This upright ties a marking head's main plate, handle and post together. Datum: front face, on the centreline, at the main plate's mid-thickness.

- Main plate: 6 mm thick, its rear edge 1 mm behind the datum face; M4 threads in that edge at 0 and ±18 mm.
- Handle, on the rear: M4 threads at ±9, 24 up.
- Start button: M12 × 0.75 at 15.5 right, 11 up; its two leads cross the rear 32 down.
- Socket plate, on the rear: M4 screws at 0 and ±15, 42 down.
- Tube clip, on the front: M4 at 13.5 left, 24.5 down.
- Cover, not fitted here: two plain 5.5 mm through holes at ±19, 21 up.
- Air elbow, 8.2 mm round: stands 2.1 mm into the front face from 4 right, 16.5 up, running 14 mm left and 10 degrees down.
- Post, on the front: tongue 11.9 × 2 mm; M5 screws at ±15, 106 and 121 down. The head drops 32 mm from there; the foot's top is then 130 down.

Load: 200 N down, 85 mm behind the rear face. 300 a year.

Everything meets here, so one milled bar of 6061-T6 holds all the positions: 47 mm wide, 158.5 mm tall and 12 mm thick. It ends 1.5 mm over the foot when the head is right down.

The load gives about 200 × 91 = 18.2 N m. The plate's seat is one of the weakest places, with three counterbores and a groove; its section modulus is about 515 mm³, so 35 MPa.

A groove 6.1 mm wide and 1 mm deep locates the main plate, so its screws don't have to carry it in shear. The keyway for the tongue is 12 mm wide and 2.3 mm deep, cut from the same zero, which keeps plate and post square. Two slots 6 mm wide and 52 mm long give the 32 mm of height, and their ends stop it.

Handle and plate screws are sunk in 8 mm counterbores. A 3 mm deep niche clears the elbow, and a 5 × 3 mm groove across the rear takes the button's leads under the socket plate.

The part in CadQuery (millimetres):

```python
"""Handle bracket, lying on its back: the origin is the datum, x points right, y up and z out of the front face."""

import math
import cadquery as cq

EDGE = 0.3  # broken edge
CLEAR = {3: 3.4, 4: 4.5, 5: 5.5}  # ISO 273 medium
CAP_SINK_D, CAP_SINK = 8, 4.2  # counterbore for an M4 cap screw
POST_HOLE_X, POST_HOLE_Z, POST_HOLE_PITCH, POST_ROWS = 15, 16, 15, 4
TONGUE_W = 12
TONGUE_H = 2
PLATE_W = 62
PLATE_T = 6
PLATE_TOP = 170
PLATE_SCREW_X = (-18, 0, 18)
BACK_W, BACK_T, BACK_Y, BACK_TOP = 47, 12, 61, 197
BACK_BOTTOM = 38.5
SEAT_W, SEAT_DEPTH = PLATE_T + 0.1, PLATE_W - BACK_Y  # groove that locates the main plate
COVER_HOLE_D, COVER_HOLE_X, COVER_HOLE_Z = 5.5, 19, 188
HANDLE_Z, HANDLE_SCREW_X = 191, 9
HANDLE_SINK = 5
HEIGHT_TRAVEL, HEIGHT_SLOT_W = 32, 6
HEIGHT_SCREW_Z = [POST_HOLE_Z + row * POST_HOLE_PITCH for row in (POST_ROWS - 2, POST_ROWS - 1)]
KEYWAY_TOP, KEYWAY_DEPTH, KEYWAY_R = 104, TONGUE_H + 0.3, 3
BUTTON_AT = (15.5, 178)
BUTTON_THREAD = 12
WIREWAY_Z, WIREWAY_W, WIREWAY_DEPTH = 135, 5, 3  # takes the button's leads under the socket plate
TUBE_CLIP_AT = (-13.5, 142.5)
PANEL_Z = 125
PANEL_SCREW_X = 15
VALVE_X = 4
PORT_Z = 7.5
VALVE_LIFT = 6
REDUCER_TILT = 10
NICHE_W, NICHE_DEPTH, NICHE_L = 9, 3, 14  # room for the air elbow


def less(points, x, y):
    return [(px - x, py - y) for px, py in points]


BACK_Z = PLATE_TOP - PLATE_T / 2
BACK_HANDLE_HOLES = [(side * HANDLE_SCREW_X, HANDLE_Z - BACK_Z) for side in (-1, 1)]
BACK_PLATE_HOLES = [(x, 0) for x in PLATE_SCREW_X]
BACK_COVER_HOLES = [(side * COVER_HOLE_X, COVER_HOLE_Z - BACK_Z) for side in (-1, 1)]
BACK_SLOT = (HEIGHT_SCREW_Z[0] - BACK_Z + (HEIGHT_SLOT_W - 5) / 2, HEIGHT_SCREW_Z[1] + HEIGHT_TRAVEL - BACK_Z - (HEIGHT_SLOT_W - 5) / 2)
BACK_BUTTON, BACK_CLIP_HOLE, BACK_KNEE = less([BUTTON_AT, TUBE_CLIP_AT, (VALVE_X, PLATE_TOP + VALVE_LIFT + PORT_Z)], 0, BACK_Z)
BACK_NICHE = less([BACK_KNEE], NICHE_L / 2 * math.cos(math.radians(REDUCER_TILT)), NICHE_L / 2 * math.sin(math.radians(REDUCER_TILT)))
PANEL_HOLES = [(k * PANEL_SCREW_X, 0) for k in (-1, 0, 1)]
BACK_PANEL_HOLES = less(PANEL_HOLES, 0, BACK_Z - PANEL_Z)

# the post's tongue runs in this keyway
keyway = (
    cq.Workplane("XY")
    .box(TONGUE_W, 2 * (KEYWAY_TOP - BACK_BOTTOM), KEYWAY_DEPTH, centered=(True, True, False))
    .edges("|Z")
    .fillet(KEYWAY_R)
    .translate((0, BACK_BOTTOM - BACK_Z, -KEYWAY_DEPTH))
)
wireway = (
    cq.Workplane("XY")
    .box(BACK_W, WIREWAY_W, WIREWAY_DEPTH, centered=(True, True, False))
    .translate((0, WIREWAY_Z - BACK_Z, -BACK_T))
)

bracket = (
    cq.Workplane("XY")
    .box(BACK_W, BACK_TOP - BACK_BOTTOM, BACK_T, centered=(True, False, False))
    .translate((0, BACK_BOTTOM - BACK_Z, -BACK_T))
    .faces("|Z")
    .edges()
    .chamfer(EDGE)
    .pushPoints([(0, 0)])
    .rect(BACK_W, SEAT_W)
    .cutBlind(-SEAT_DEPTH)
    .cut(keyway)
    .pushPoints([(side * POST_HOLE_X, sum(BACK_SLOT) / 2) for side in (-1, 1)])
    .slot2D(BACK_SLOT[1] - BACK_SLOT[0] + HEIGHT_SLOT_W, HEIGHT_SLOT_W, 90)
    .cutBlind(-BACK_T)
    .pushPoints(BACK_HANDLE_HOLES)
    .cboreHole(CLEAR[4], CAP_SINK_D, HANDLE_SINK)
    .pushPoints(BACK_COVER_HOLES)
    .hole(COVER_HOLE_D)
    .pushPoints([BACK_BUTTON])
    .hole(BUTTON_THREAD)
    .pushPoints([*BACK_PANEL_HOLES, BACK_CLIP_HOLE])
    .hole(4)
    .pushPoints(BACK_NICHE)
    .slot2D(NICHE_L + NICHE_W, NICHE_W, REDUCER_TILT)
    .cutBlind(-NICHE_DEPTH)
    .copyWorkplane(cq.Workplane(cq.Plane(origin=(0, 0, -BACK_T), xDir=(1, 0, 0), normal=(0, 0, -1))))
    .pushPoints(BACK_PLATE_HOLES)
    .cboreHole(CLEAR[4], CAP_SINK_D, CAP_SINK)
    .cut(wireway)
)

result = bracket
```
